At the front end of a machine's welded arm, a vertical slide has to be bolted on. This part joins the two.

Heights are measured down from the part's top edge, on which a ledge of the slide hangs during fitting.
- Slide bolts: M8, at 12 and 364 mm, 27 mm to each side of the middle. The slide stands on 22 mm packing discs there, which can be thinned to correct its angle.
- Arm, behind: an 80 mm square tube with its axis at 302 mm, and a 50 mm square brace rising at 45 degrees, with its axis at 94 mm. Both are welded on.
- Load: up to 160 N of pull at an upper bolt.
- Fitters handle its edges.

Twenty are needed a year.

A flat S235 plate welds straight to the tubes, and a laser cuts outline and holes in one go.

It is 380 mm high, so that the lower bolts have 16 mm of plate beneath them. A width of 86 mm leaves 3 mm beside the 80 mm tube on each side for the weld.

Thickness follows from the upper corners. The mitred brace ends 47 mm below the upper bolts. A pull of 160 N there bends half the plate's width with 7.5 N m. At 6 mm thick that is 7,500 / (43 x 6² / 6) = 29 MPa.

Welding will pull the plate out of flat. I don't machine it afterwards, since the packing discs can take up the error. The four holes are 9 mm, which leaves the M8 bolts room for squaring the slide. All outer edges are broken by 0.4 mm, and the corners have a 3 mm radius.

The part in CadQuery (millimetres):

```python
"""Head plate. Here y runs up from its bottom edge, so the top edge lies on y = 380; the arm is welded to the face on z = 0."""

import cadquery as cq

PLATE_EDGE = 0.4
CLEARANCE = {3: 3.4, 4: 4.5, 5: 5.5, 6: 6.6, 8: 9}

SLIDE_BOTTOM = 1094
SLIDE_L = 380
HEAD_PLATE_T, HEAD_PLATE_W = 6, 86
SLIDE_TOP = SLIDE_BOTTOM + SLIDE_L
BLOCK_T = 24
TOP_BLOCK_Z, BOTTOM_BLOCK_Z = SLIDE_TOP - BLOCK_T, SLIDE_BOTTOM + 4
BOLT_Y = 27
BOLT_Z = (BOTTOM_BLOCK_Z + BLOCK_T / 2, TOP_BLOCK_Z + BLOCK_T / 2)

result = (
    cq.Workplane("XY")
    .box(HEAD_PLATE_W, SLIDE_L, HEAD_PLATE_T, centered=(True, False, False))
    .edges("|Z")
    .fillet(3)
    .faces("|Z")
    .edges()
    .chamfer(PLATE_EDGE)
    .faces(">Z")
    .workplane(origin=(0, 0, 0))
    .pushPoints([(y, z - SLIDE_BOTTOM) for y in (-BOLT_Y, BOLT_Y) for z in BOLT_Z])
    .hole(CLEARANCE[8])
)
```
